A 3.7 kg laser scanner at the front of a robot is held from behind by a mast that rises from a 6 mm aluminium foot plate, inside a plastic tower that is lowered over it; 100 a year. With heights from the ground and depth measured rearward from the mast's front face, the plate's top is at 378, the deck opening at 484 ends at depth 24, and a loudspeaker of 34 mm radius centred at 720 reaches forward to depth 11. Three hollow M16 x 1 screws meet the scanner's bracket at height 677, 20 mm either side of the middle, and at 762 on it; a 30 mm way for the plug is needed at 640, and the scanner's weight acts at height 690, 94 mm ahead of the mast, in stops of 0.6 g.

At the neck the mast bends with 22 N x 0.22 m from braking plus 3.4 N m from the overhang, about 8 N m. That is little, so the room decides the shape.

A channel of 4 mm 5052 sheet, 90 mm wide, is stiff for its depth and open at the back, which lets the loudspeaker stand between its flanges with 7 mm to either side. It is laser cut and bent twice, and welds to the foot plate.

The flanges are 34 mm deep at the foot. At that depth they would strike the edge of the deck opening, so they taper to 20 mm by height 468, below the deck, and pass it with 4 mm to spare. There the section modulus is about 820 mm3 and the stress about 10 MPa.

The three M16 x 1 threads are cut in the 4 mm web, which gives each four full turns. The top ends at 778.

CAD program (CadQuery, mm):

```python
"""Scanner mast."""

import cadquery as cq

WALL, BEND_R = 4, 5
MEMBER_Z = 372
FOOT_T = 6
COLUMN_Z = MEMBER_Z + FOOT_T
MAST_W = 90
MAST_D = 34
MAST_TOP = 778
MAST_NECK = (20, 468)  # its flanges taper to this depth at this height, below the deck
SCANNER_PLUG = (0, 640)
SCANNER_PLUG_HOLE = 30
JACKS = [(-20, 677), (20, 677), (0, 762)]
JACK_D = 16

# The bent channel, open to +x
mast = (
    cq.Workplane("XY", origin=(0, 0, COLUMN_Z))
    .box(MAST_D, MAST_W, MAST_TOP - COLUMN_Z, centered=(False, True, False))
    .edges("|Z and <X")
    .fillet(BEND_R + WALL)
)
channel = (
    cq.Workplane("XY", origin=(WALL, 0, COLUMN_Z))
    .box(MAST_D - WALL, MAST_W - 2 * WALL, MAST_TOP - COLUMN_Z, centered=(False, True, False))
    .edges("|Z and <X")
    .fillet(BEND_R)
)

neck, z = MAST_NECK
taper = (
    cq.Workplane("XZ")
    .polyline([(MAST_D, COLUMN_Z), (MAST_D, MAST_TOP), (neck, MAST_TOP), (neck, z)])
    .close()
    .extrude(MAST_W, both=True)
)

# Plain holes through the web
jacks = cq.Workplane("YZ").pushPoints(JACKS).circle(JACK_D / 2).extrude(WALL)
plug = cq.Workplane("YZ").center(*SCANNER_PLUG).circle(SCANNER_PLUG_HOLE / 2).extrude(WALL)

result = mast.cut(channel).cut(taper).cut(jacks).cut(plug)
```
